A pool cleaner's top cover, which lifts with the pipe housing beneath it; 30,000 a year. Datum: the outlet pipe's upright axis, at the height of the housing's two bosses; y rearward, z up, in mm.

- Bosses for fixing: x ±9, y 64, z 0.
- The outlet pipe, 54.2 across, passes through.
- A key on the housing, 4.4 wide, runs from y -41 to -25 and up to z 11. It can stop the cover from twisting.
- The body's opening is up to 260 wide, from y -65 to 81. The body round it is a shallow dome of radius 2200, its crown at y -3, z -4.2, and must not be rubbed.
- A foam float, 117.2 x 37.4 x 12, must ride in the cover, centred on y 77. It is notched for the screws into the housing and for the hood's bosses.
- A separate hood closes the float in. It has screw bosses at x ±53, y 77.

The owner shuts the housing's front latch by pressing on the cover. It stands in full sun.

The cover is a shallow ASA shell, 2.4 mm thick and 300 mm wide, so it overlaps the opening by about 20 mm at each side. Its rim follows the body's dome with a 0.6 mm gap and never rubs.

At the rear the shell dips into a tray that fits the float closely. The tray's floor lies on the two bosses, so the same surface takes the screws into the housing and, from below, those into the hood.

Two ribs straddle the key and keep the cover straight. A third ends 0.05 mm above the key's top: a push on the cover goes directly to the housing's front, where the latch is, without bending the shell.

The pipe's hole is 55 mm, with a thicker pad round it. Two ladder-shaped ribs run fore and aft under the wide roof to stiffen it; their cells are cored out to avoid thick sections. The ribs draw downward in the mould, and the tray's inside upward.

The part in FreeCAD (millimetres):

```python
"""Lid, drawn shut. The brief's datum lies at y 3, z 154 here."""

import math
import FreeCAD as App
import Part
from FreeCAD import Vector

WALL = 2.4
DRAFT = 1.0
LEAST_DRAFT = 0.6  # corner ribs
SWIVEL_Y = 3
SCREW_HOLE = 4
CROWN_Z, CROWN_R = 150, 2200
LID_PLAN = [(0, -65), (65, -62), (113, -55), (139, -46), (150, -25), (147, 8), (132, 45), (108, 78)]
LID_LEVELS = [(142, 0), (154, 2.5), (173, 25)]  # (z, how far the side has leant in)
LID_Z, LID_R, LID_GAP = 171.5, 925, 0.4  # shut, its rim stays clear of the body
TRAY_X, TRAY_Y, TRAY_Z = 62, (58, 102), 154
LADDER_X, LADDER_W, LADDER_Y, LADDER_Z, LADDER_CELLS = 47.5, 10, (-40, 52), 161.5, 5
HOOD_SCREW, LID_SCREW = (53, 80), (9, 67)
OUTLET_R = 26
LID_KEY = [(-22, 144), (-26, 144), (-38, 152), (-38, 165), (-22, 165)]  # (y, z)
SIDES = (1, -1)


def slope(degrees):
    return math.tan(math.radians(degrees))


def clockwise(points):
    return sum(a[0] * b[1] - a[1] * b[0] for a, b in zip(points, [*points[1:], points[0]])) < 0


def oblong(us, vs):
    return [(us[0], vs[0]), (us[1], vs[0]), (us[1], vs[1]), (us[0], vs[1])]


def moved_in(ring, by):
    """The points of an anticlockwise ring, moved inward."""
    out = []
    for k, (x, y) in enumerate(ring):
        here = Vector(x, y, 0)
        before = here - Vector(*ring[k - 1], 0)
        after = Vector(*ring[(k + 1) % len(ring)], 0) - here
        along = (before.normalize() + after.normalize()).normalize()
        out.append((x - along.y * by, y + along.x * by))
    return out


def outline(points, z, r=0.0):
    """A closed wire at height z; its right-angled corners are rounded to r."""
    corners = [Vector(x, y, z) for x, y in points]
    if not r:
        return Part.makePolygon([*corners, corners[0]])
    middles = [Vector(x, y, z) for x, y in moved_in(points, r * (math.sqrt(2) - 1))]
    starts, ends = [], []
    for k, corner in enumerate(corners):
        starts.append(corner + (corners[k - 1] - corner).normalize() * r)
        ends.append(corner + (corners[(k + 1) % len(corners)] - corner).normalize() * r)
    edges = []
    for k in range(len(corners)):
        edges.append(Part.makeLine(ends[k - 1], starts[k]))
        edges.append(Part.Arc(starts[k], middles[k], ends[k]).toShape())
    return Part.Wire(edges)


def pad(points, z, length, taper=DRAFT, r=0.0):
    """A drafted block on a right-angled outline: it narrows away from z."""
    if clockwise(points):
        points = points[::-1]
    step = abs(length) * slope(taper)
    tip = moved_in(points, step * math.sqrt(2))
    return Part.makeLoft([outline(points, z, r), outline(tip, z + length, r - step if r else 0)], True, True)


def dome(top, radius):
    """All that lies under a shallow spherical crown."""
    # The ball's seam is turned down, clear of the lid
    ball = Part.makeSphere(radius).rotated(Vector(0, 0, 0), Vector(0, 1, 0), 90)
    return ball.translated(Vector(0, 0, top - radius))


def flipped(profile, side):
    return [(side * u, v) for u, v in profile]


def lid_section(z, lean, inset):
    ring = moved_in([*LID_PLAN, *flipped(LID_PLAN[:0:-1], -1)], lean)
    rear = LID_PLAN[-1][1] - inset - (z - LID_LEVELS[0][0]) * slope(3)
    count = len(LID_PLAN)
    run = [(ring[count][0], rear), *ring[count + 1 :], *ring[: count - 1], (ring[count - 1][0], rear)]
    points = [Vector(x, y, z) for x, y in run]
    curve = Part.BSplineCurve()
    curve.interpolate(Points=points, Parameters=[float(k) for k in range(len(points))])
    return Part.Wire([curve.toShape(), Part.makeLine(points[-1], points[0])])


def lid_skin(inset=0.0):
    sections = [
        lid_section(z - inset * (z < 150), lean + inset * steep, inset)
        for (z, lean), steep in zip(LID_LEVELS, (1, 1.15, 1.9))
    ]
    return Part.makeLoft(sections, True, False, False, 8).common(dome(LID_Z - inset, LID_R))


def tray(inset):
    """The float's tray at the back of the lid."""
    plan = oblong((inset - TRAY_X, TRAY_X - inset), (TRAY_Y[0] + inset, TRAY_Y[1] - inset))
    return pad(plan, LID_Z + 1, TRAY_Z + inset - LID_Z - 1, taper=3, r=6 - inset)


# Ladder ribs, the fork that clocks the lid on the housing's key, corner ribs, a pad round the pipe, and the tray
ribs = []
cell = (LADDER_Y[1] - LADDER_Y[0] - 2) / LADDER_CELLS
for side in SIDES:
    x = side * LADDER_X
    ladder = pad(oblong((x - LADDER_W / 2, x + LADDER_W / 2), LADDER_Y), LID_Z, LADDER_Z - LID_Z)
    for k in range(LADDER_CELLS):
        y = LADDER_Y[0] + 2 + k * cell
        ladder = ladder.cut(pad(oblong((x - 3.3, x + 3.3), (y, y + cell - 2)), LADDER_Z, 11))
    ribs.append(ladder)
    ribs.append(pad(oblong((side * 2.2, side * 4.6), (-40, SWIVEL_Y - OUTLET_R - 2)), LID_Z, -18))
    ribs.append(pad(flipped([(83, 58), (84.4, 59.4), (68.4, 75.4), (67, 74)], side), LID_Z, -11, taper=LEAST_DRAFT))
# The pad's seam is turned to -Y, into the rib on the key
pipe_pad = Part.makeCone(40 - 4 * slope(DRAFT), 40, 4, Vector(0, SWIVEL_Y, LID_Z - 4))
ribs.append(pipe_pad.rotated(Vector(0, SWIVEL_Y, 0), Vector(0, 0, 1), -90))
# A push on the lid reaches the housing through this rib, on the key's top
ribs.append(pad(oblong((-3.5, 3.5), (LID_KEY[2][0], LID_KEY[2][0] + 2)), LID_Z, LID_KEY[3][1] + 0.05 - LID_Z))
inside = tray(0).multiFuse(ribs).common(dome(LID_Z - WALL / 2, LID_R))

part = lid_skin().cut(lid_skin(WALL))
part = part.cut(dome(CROWN_Z + LID_GAP, CROWN_R))
part = part.fuse(inside)
part = part.cut(tray(WALL))

# The rear wall is open below the tray and beside it
half = [(TRAY_X - 3, TRAY_Z), (TRAY_X + 2, 159), (94, 158), (103, 152), (103.5, 140)]
opening = [Vector(x, LID_PLAN[-1][1] - 4.5, z) for x, z in [*half, *flipped(half[::-1], -1)]]
part = part.cut(Part.Face(Part.makePolygon([*opening, opening[0]])).extrude(Vector(0, 9, 0)))

part = part.cut(Part.makeCylinder(OUTLET_R + 1.5, 10, Vector(0, SWIVEL_Y, 165)))
for x, y in (HOOD_SCREW, LID_SCREW):
    for side in SIDES:
        part = part.cut(Part.makeCylinder(SCREW_HOLE / 2, WALL, Vector(side * x, y, TRAY_Z)))

result = part.removeSplitter()
Part.show(result)
```
